This piece carries the left side of a UPS in an indoor rack and guides a sliding extension to the rear post; 3,000 are needed a year. With x back from the front post, y outward from the face beside the unit and z up (mm), the vented unit's foot, at z 2, needs 340 × 30 of support and presses 589 N down or 250 N outward, and the post needs M6 threads at y 10, z 7.95, 23.83, 39.7, 52.4, 68.28 and 84.15. The extension fills y 2–10, z 2.25–79.75 and, closed, x 23 to a taller end at x 520; it slides 371 with 0.5 play, presses up 603 N at x 520 and down 464 N at x 405, stops there by a tab (closed: rear edge x 34, y 10–14, z 8.85–10.85), and locks by an M3 screw at x 42, z 41; a separate 36 mm support joins at x 281, its 24 × 4 tenon running inward from y −2.6.

The unit's seat, an ear for the post and the guide for the extension can all be folded from one 2 mm S355 sheet, laser cut and zinc plated after welding. The ledge turns inward, 378 × 38 mm. Its root sees 589 × 20 / (338 × 2² / 6) = 52 MPa, leaving out the 40 mm window where the separate support joins.

The guides turn outward, clear of the unit. Their channels are 8.5 mm wide for an 8 mm extension. The top lip runs back to x = 520, where the extension's taller end stops it when closed. The round rear lip starts at x = 34 + 371 = 405 and is 11 mm high, so it catches the tab.

The ear has six 6.6 mm holes for M6 weld nuts, since 2 mm of sheet holds only two pitches. The M3 screw gets four pitches and is tapped directly. Twenty-seven slots let the unit's vents breathe. A 2 mm relief between ledge and rear lip lets them fold opposite ways, but at full length the web alone would yield there under the 250 N push. The rear post takes 250 × 214 / 904 = 59 N of it, so 59 × 500 = 29,500 N·mm crosses the relief. Without the top lip's help, the 36 mm of web left between the slots would see 29,500 / (36 × 2² / 6) = 1,230 MPa, against a yield of 355. So a 60 × 39 mm plate of the same 2 mm sheet carries the ledge on behind the relief, level with it and welded from below, after folding, to the ledge's rear edge and to the foot of the rear lip. Across the 36 mm of straight edge there, the same moment makes 29,500 / (2 × 36² / 6) = 68 MPa, and along the 58 mm of lip 29,500 / (2 × 58² / 6) = 26 MPa.

The model, in CadQuery:

```python
"""Left front member."""

import cadquery as cq

T = 2
BEND_R, HEM_R = 0.8 * T, T
KNEE, HEM_KNEE = BEND_R + T, HEM_R + T  # outside radii
RELIEF_W = T
CLOSED_L, OPEN_L = 533, 904
STROKE = OPEN_L - CLOSED_L
HEIGHT = 82
PLAY = 0.5  # of the extension in the lips, sideways and upward
U, U_EDGE, U_GAP = 44.45, 6.35, 0.8
EAR_Z = T  # the ledge's seat is level with the foot of a 2U panel, so that a unit's ears meet the nuts; the ledge hangs below
EAR_W, EAR_H, EAR_R = 18.5, 2 * U - U_GAP, 3
FRONT_HOLES = [EAR_Z - U_GAP / 2 + n * U + z for n in range(2) for z in (U_EDGE, U / 2, U - U_EDGE)]
HOLE_Y, HOLE_D = 10, 6.6
EAR_ROOT, ROOT_R = 6, 2  # the length of web that is as high as the front ear, and its fillet
SLOT_L, SLOT_W = 27, 12
COLUMNS, COLUMN_PITCH = 11, 38
ROWS, ROW_PITCH = 3, 22
FRONT_SLOT_X = 71
FRONT_COLUMNS = [i for i in range(COLUMNS) if i not in (5, 6)]  # none above the window
NOSE_X = 23
LEAD_IN = 6
TAB_X = NOSE_X + LEAD_IN
TAB_W = 5
TAB_END = TAB_X + TAB_W
FRONT_L = 520
CHANNEL = 2 * HEM_KNEE + PLAY  # inside the lips; the brake's punch enters none narrower
TOP_LIP_X, LIP_H = 23, 6.8
REAR_LIP_X, REAR_LIP_H = TAB_END + STROKE, 11  # higher than the separate support, so that the extension's tab passes over that and meets this at full length
REAR_LIP_R = CHANNEL / 2  # round: no brake punch enters a square channel this deep
REAR_LIP_KNEE = REAR_LIP_R + T
LEDGE_X, LEDGE_W, LEDGE_R = 25, 38, 3
LEDGE_END = REAR_LIP_X - RELIEF_W
PLATE_L, PLATE_W, PLATE_WELD = 60, 39, 2  # carries the ledge on behind the relief; its weld fills the corner under the rear lip
WINDOW_X, WINDOW_L, WINDOW_H = 261, 40, 22
WINDOW_MID = WINDOW_X + WINDOW_L / 2
WINDOW_IN = BEND_R + T / 2  # the window runs through the bend, this far into the ledge
TENON_L, TENON_W, TENON_PLAY = 24, 4, 0.2
SCREW_X, SCREW_Z = 42, HEIGHT / 2
SCREW_D = 3


def slot_centres(first_x, columns):
    return [(first_x + i * COLUMN_PITCH, HEIGHT / 2 + (j - (ROWS - 1) / 2) * ROW_PITCH) for i in columns for j in range(ROWS)]


top, ear_top = HEIGHT - KNEE, EAR_Z + EAR_H
lip_w = CHANNEL + 2 * T  # over the outside of the lips

# Web, with its slots, the thread of the transit screw and the bend reliefs
web = (
    cq.Workplane("XZ")
    .moveTo(KNEE, EAR_Z)
    .lineTo(LEDGE_X - RELIEF_W, EAR_Z)
    .lineTo(LEDGE_X - RELIEF_W, KNEE)
    .threePointArc((LEDGE_X - RELIEF_W / 2, KNEE + RELIEF_W / 2), (LEDGE_X, KNEE))
    .lineTo(LEDGE_END, KNEE)
    .lineTo(LEDGE_END, REAR_LIP_KNEE)
    .threePointArc((LEDGE_END + RELIEF_W / 2, REAR_LIP_KNEE + RELIEF_W / 2), (REAR_LIP_X, REAR_LIP_KNEE))
    .lineTo(FRONT_L, REAR_LIP_KNEE)
    .lineTo(FRONT_L, top)
    .lineTo(TOP_LIP_X, top)
    .threePointArc((TOP_LIP_X - RELIEF_W / 2, top - RELIEF_W / 2), (TOP_LIP_X - RELIEF_W, top))
    .lineTo(TOP_LIP_X - RELIEF_W, HEIGHT - T)
    .lineTo(EAR_ROOT + ROOT_R, HEIGHT - T)
    .radiusArc((EAR_ROOT, HEIGHT - T + ROOT_R), ROOT_R)
    .lineTo(EAR_ROOT, ear_top)
    .lineTo(KNEE, ear_top)
    .close()
    .pushPoints(slot_centres(FRONT_SLOT_X, FRONT_COLUMNS))
    .slot2D(SLOT_L, SLOT_W)
    .pushPoints([(SCREW_X, SCREW_Z)])
    .circle(SCREW_D / 2)
    .extrude(-T)
)

# Ear
ear = (
    cq.Workplane("XY", origin=(0, 0, EAR_Z))
    .moveTo(KNEE, 0)
    .radiusArc((0, KNEE), KNEE)
    .lineTo(0, EAR_W)
    .lineTo(T, EAR_W)
    .lineTo(T, KNEE)
    .radiusArc((KNEE, T), -BEND_R)
    .close()
    .extrude(EAR_H)
    .edges("|X and >Y")
    .fillet(EAR_R)
)
ear_holes = cq.Workplane("YZ").pushPoints([(HOLE_Y, z) for z in FRONT_HOLES]).circle(HOLE_D / 2).extrude(T)
ear = ear.cut(ear_holes)

# Top lip, a square channel, and rear lip
top_lip = (
    cq.Workplane("YZ", origin=(TOP_LIP_X, 0, 0))
    .moveTo(0, top)
    .radiusArc((KNEE, HEIGHT), KNEE)
    .lineTo(lip_w - KNEE, HEIGHT)
    .radiusArc((lip_w, top), KNEE)
    .lineTo(lip_w, HEIGHT - LIP_H)
    .lineTo(lip_w - T, HEIGHT - LIP_H)
    .lineTo(lip_w - T, top)
    .radiusArc((lip_w - KNEE, HEIGHT - T), -BEND_R)
    .lineTo(KNEE, HEIGHT - T)
    .radiusArc((T, top), -BEND_R)
    .close()
    .extrude(FRONT_L - TOP_LIP_X)
)
rear_lip = (
    cq.Workplane("YZ", origin=(REAR_LIP_X, 0, 0))
    .moveTo(0, REAR_LIP_KNEE)
    .threePointArc((REAR_LIP_KNEE, 0), (lip_w, REAR_LIP_KNEE))
    .lineTo(lip_w, REAR_LIP_H)
    .lineTo(lip_w - T, REAR_LIP_H)
    .lineTo(lip_w - T, REAR_LIP_KNEE)
    .threePointArc((REAR_LIP_KNEE, T), (T, REAR_LIP_KNEE))
    .close()
    .extrude(FRONT_L - REAR_LIP_X)
)

# Ledge
ledge = (
    cq.Workplane("YZ", origin=(LEDGE_X, 0, 0))
    .moveTo(T, KNEE)
    .radiusArc((-BEND_R, 0), KNEE)
    .lineTo(-LEDGE_W, 0)
    .lineTo(-LEDGE_W, T)
    .lineTo(-BEND_R, T)
    .radiusArc((0, KNEE), -BEND_R)
    .close()
    .extrude(LEDGE_END - LEDGE_X)
    .edges("|Z and <Y and <X")
    .fillet(LEDGE_R)
)

# Plate behind the ledge, with its weld to the rear lip; it stays clear of the ledge's bend
plate_y = PLATE_W - LEDGE_W + PLATE_WELD
plate = (
    cq.Workplane("XY")
    .moveTo(LEDGE_END, -LEDGE_W)
    .lineTo(LEDGE_END + PLATE_L, -LEDGE_W)
    .lineTo(LEDGE_END + PLATE_L, plate_y)
    .lineTo(REAR_LIP_X, plate_y)
    .lineTo(REAR_LIP_X, -BEND_R)
    .lineTo(LEDGE_END, -BEND_R)
    .close()
    .extrude(T)
    .edges("|Z and <Y and >X")
    .fillet(LEDGE_R)
)

member = web.union(ear).union(top_lip).union(rear_lip).union(ledge).union(plate)

# Window, and the notch for the separate support's tenon
window = (
    cq.Workplane("XY", origin=(WINDOW_X, -WINDOW_IN, 0))
    .box(WINDOW_L, WINDOW_IN + T, WINDOW_H, centered=False)
    .edges("|Z and <Y")
    .fillet(RELIEF_W / 2)
)
notch_w = TENON_W + TENON_PLAY
notch = (
    cq.Workplane("XY", origin=(WINDOW_MID, -WINDOW_IN - notch_w / 2, 0))
    .box(TENON_L + TENON_PLAY, notch_w, T, centered=(True, True, False))
)
member = member.cut(window).cut(notch)
member = (
    member.edges("|Y")
    .edges(cq.selectors.BoxSelector((WINDOW_X - 1, -1, WINDOW_H - 1), (WINDOW_X + WINDOW_L + 1, T + 1, WINDOW_H + 1)))
    .fillet(RELIEF_W / 2)
)

result = member
```
